A drone's parachute lies folded in a bay in its belly and must slide out without catching. This part is the bay's side wall, with its mid-plane 154 mm off the centre line. Datum: y forward, z up from the chord plane; mm.

Requirements:
- Skins' inner faces at y −487/−620/−747/−867: 74/56/33/7 above, 44/43/35/10 below.
- Lining under the upper skin, 6.3 deep, from y −743 to −490.
- A rim 1.3 thick is glued on the lower skin, from y −762 to −501.
- Front: 6 mm web, aft face at y −487, mortised z −18 to 22.
- A 4 mm bulkhead at y −747 and 4 mm foam webs at −787 and −827 drop in from above.
- Outboard shelf, z 22 to 26, with 30 mm tenons at y −530 and −625; it carries 0.2 kg at up to 6.3 g.
- 200 a year.

Cloth must not catch, so this wall has no lightening windows. Its only through-holes are the two shelf mortises, which the tenons fill.

The load is small: 0.2 kg at 6.3 g is 12 N. Plywood 4 mm thick is ample, and stiff enough to stand between the skins. Laser cutting gives the curved outline and all the joints in one pass, without a tool.

The front edge butts on the web, and a 40 mm high tab passes through it. The bulkhead's slot opens upward from z = 12, and those of the soft foam webs from z = 0, so all three can be lowered in after the walls stand.

Below, the edge is raised 1.7 mm off the skin where the rim lies: 1.3 mm of rim, two glue lines and 0.1 mm of play. This cut ends 1 mm ahead of the rim, at y −500, and from there to the web the edge comes down to the skin, less one glue line. Run on to the web, the cut would leave a gap 14 mm long and 1.7 mm high over the bare skin, where a cord could catch. Fill the 1 mm that is left with thickened epoxy, flush with the wall. Above, the edge lies 6.45 mm inside the skin under the lining.

CAD program (OpenSCAD, mm):

```openscad
// Parachute wall, drawn flat: x here is the brief's y, y is its z, and the wall's mid-plane lies at z = 0.

$fn = 96;

// x, leading edge, trailing edge, height above, height below, swell below
STATIONS = [
    [0, -32, -899, 87, 42, 20],
    [235, -68, -879, 85, 40, 19],
    [470, -118, -812, 78, 35, 16],
    [720, -187, -711, 54, 25, 12],
    [860, -228, -671, 42, 20, 9],
    [1000, -272, -653, 33, 16, 6],
    [1180, -328, -669, 27, 13.5, 3],
    [1360, -387, -706, 24, 12.5, 0],
    [1800, -540, -806, 18, 10.5, 0],
    [2250, -700, -909, 12, 8.5, 0],
];
UP = 1;
DOWN = -1;
SEAM_X = 467;
TRAILING_LAND = 1;
TRAILING_SLOPE = 0.45;
TRAILING_RUN = 3;
BOND = 0.15;
FIT = 0.1;
PLY = 4;
THICK = 6;
CHUTE_WALL_X = 154;
REAR_WEB_Y = -484;
TAIL_Y = -747;
WEB_AFT = REAR_WEB_Y - THICK / 2;
ROOT_IN = SEAM_X - THICK;
WALL_TAB_Z = [-18, 22];
LAP_Z = 12;
SHELF_Z = 22;
TENON = 30;
SHELF_TENONS = [-530, -625];
WEB_T = 4;
CORE_T = 6;
CLOTH_T = 0.15;
REAR_CORE = [TAIL_Y + PLY, REAR_WEB_Y - THICK];  // y from, y to
CORE_DEEP = BOND + CORE_T + CLOTH_T;
TAIL_PITCH = 40;
TAIL_HALVES = [ROOT_IN, 360, 150];
TAIL_WEBS = [for (k = [0 : len(TAIL_HALVES) - 1]) [TAIL_Y - (k + 1) * TAIL_PITCH, TAIL_HALVES[k]]];
RIM = 12;
RIM_LAP = 5;
RIM_T = 1.3;
CHUTE_BAY = [TAIL_Y + PLY / 2 - RIM, -506];  // y from, y to
CURVE_STEPS = 120;

// The stations of both sides, from tip to tip
ROWS = concat(
    [for (i = [len(STATIONS) - 1 : -1 : 1]) [for (c = [0 : 5]) c == 0 ? -STATIONS[i][c] : STATIONS[i][c]]],
    STATIONS
);
LAST = len(ROWS) - 1;

function gap(i) = ROWS[i + 1][0] - ROWS[i][0];

function relaxed(bends, sweeps) =
    sweeps == 0 ? bends :
    relaxed([
        for (i = [0 : LAST])
            i == 0 || i == LAST ? 0 * ROWS[i] :
            let (turn = (ROWS[i + 1] - ROWS[i]) / gap(i) - (ROWS[i] - ROWS[i - 1]) / gap(i - 1))
            (6 * turn - gap(i - 1) * bends[i - 1] - gap(i) * bends[i + 1]) / (2 * (gap(i - 1) + gap(i)))
    ], sweeps - 1);

BENDS = relaxed([for (row = ROWS) 0 * row], 60);

// A natural cubic spline through every column of the stations, alike on both sides.
function faired(x) =
    let (
        i = max([for (k = [0 : LAST - 1]) if (k == 0 || ROWS[k][0] <= x) k]),
        b = (x - ROWS[i][0]) / gap(i),
        a = 1 - b
    )
    a * ROWS[i] + b * ROWS[i + 1]
        + ((pow(a, 3) - a) * BENDS[i] + (pow(b, 3) - b) * BENDS[i + 1]) * pow(gap(i), 2) / 6;

// The wing's sections at the wall's two faces
SECTIONS = [for (way = [1, -1]) faired(CHUTE_WALL_X + way * PLY / 2)];

// y and z at the share a * a of the chord (NACA four-digit thickness), lying "out" outside the skin's inner face.
function aerofoil(section, a, side, out) =
    let (
        leading = section[1],
        chord = leading - section[2],
        high = section[side == UP ? 3 : 4],
        swell = side == DOWN ? section[5] / (pow(0.8, 4) * 0.2) : 0,
        past = exp(chord * (a * a - 1) / TRAILING_RUN),
        z = high * (2.969 * a - 1.26 * pow(a, 2) - 3.516 * pow(a, 4) + 2.843 * pow(a, 6) - 1.036 * pow(a, 8))
            + TRAILING_LAND * a * a
            + swell * (pow(a, 8) - pow(a, 10))
            - TRAILING_SLOPE * TRAILING_RUN * ln(1 + past),
        rise = high * (2.969 - 2.52 * a - 14.064 * pow(a, 3) + 17.058 * pow(a, 5) - 8.288 * pow(a, 7))
            + 2 * TRAILING_LAND * a
            + swell * (8 * pow(a, 7) - 10 * pow(a, 9))
            - TRAILING_SLOPE * 2 * a * chord * past / (1 + past),
        run = norm([rise, 2 * a * chord])
    )
    [leading - chord * a * a + out * rise / run, side * (z + out * 2 * a * chord / run)];

function skin_z(section, y, side, out, low = 0, high = 1, turns = 30) =
    let (u = (low + high) / 2, p = aerofoil(section, u, side, out))
    turns == 1 ? p[1] :
    p[0] > y ? skin_z(section, y, side, out, u, high, turns - 1) :
    skin_z(section, y, side, out, low, u, turns - 1);

// How far the wall can rise or sink at s before either of its faces meets the skin.
function reach(s, side, out) = side * min([for (section = SECTIONS) side * skin_z(section, s, side, out)]);

function curve(s0, s1, side, out = -BOND) = [
    for (k = [0 : CURVE_STEPS])
        let (s = s0 + (s1 - s0) * k / CURVE_STEPS)
        [s, reach(s, side, out)]
];

// The outline of a plate that stands between the skins.
module former(s0, s1) {
    polygon(concat(curve(s0, s1, UP), curve(s1, s0, DOWN)));
}

// What a plate gives up where it stands on a rim.
module over_rim(s0, s1) {
    polygon(concat(curve(s0, s1, DOWN, -2 * BOND - RIM_T - FIT), [[s1, -100], [s0, -100]]));
}

// What a wall gives up where the back's core lies on it.
module under_core(core) {
    s0 = core[0] - PLY;
    s1 = core[1] + 1;
    polygon(concat(curve(s0, s1, UP, -CORE_DEEP - BOND), [[s1, 150], [s0, 150]]));
}

module patch(s0, s1, z0, z1) {
    translate([s0, z0]) square([s1 - s0, z1 - z0]);
}

module slot(s, thickness, z0, z1) {
    patch(s - thickness / 2 - FIT, s + thickness / 2 + FIT, z0, z1);
}

// For the tenons of a shelf whose underside lies at z.
module mortises(places, z) {
    for (s = places) slot(s, TENON, z - BOND, z + PLY + BOND);
}

linear_extrude(height = PLY, center = true)
difference() {
    union() {
        former(faired(CHUTE_WALL_X)[2] + 22, WEB_AFT);
        patch(WEB_AFT - 1, WEB_AFT + THICK, WALL_TAB_Z[0], WALL_TAB_Z[1]);
    }
    slot(TAIL_Y, PLY, LAP_Z, 150);
    over_rim(CHUTE_BAY[0] - RIM_LAP - 1, CHUTE_BAY[1] + RIM_LAP + 1);
    mortises(SHELF_TENONS, SHELF_Z);
    under_core(REAR_CORE);
    for (web = TAIL_WEBS)
        if (web[1] > CHUTE_WALL_X) slot(web[0], WEB_T, 0, 150);
}
```
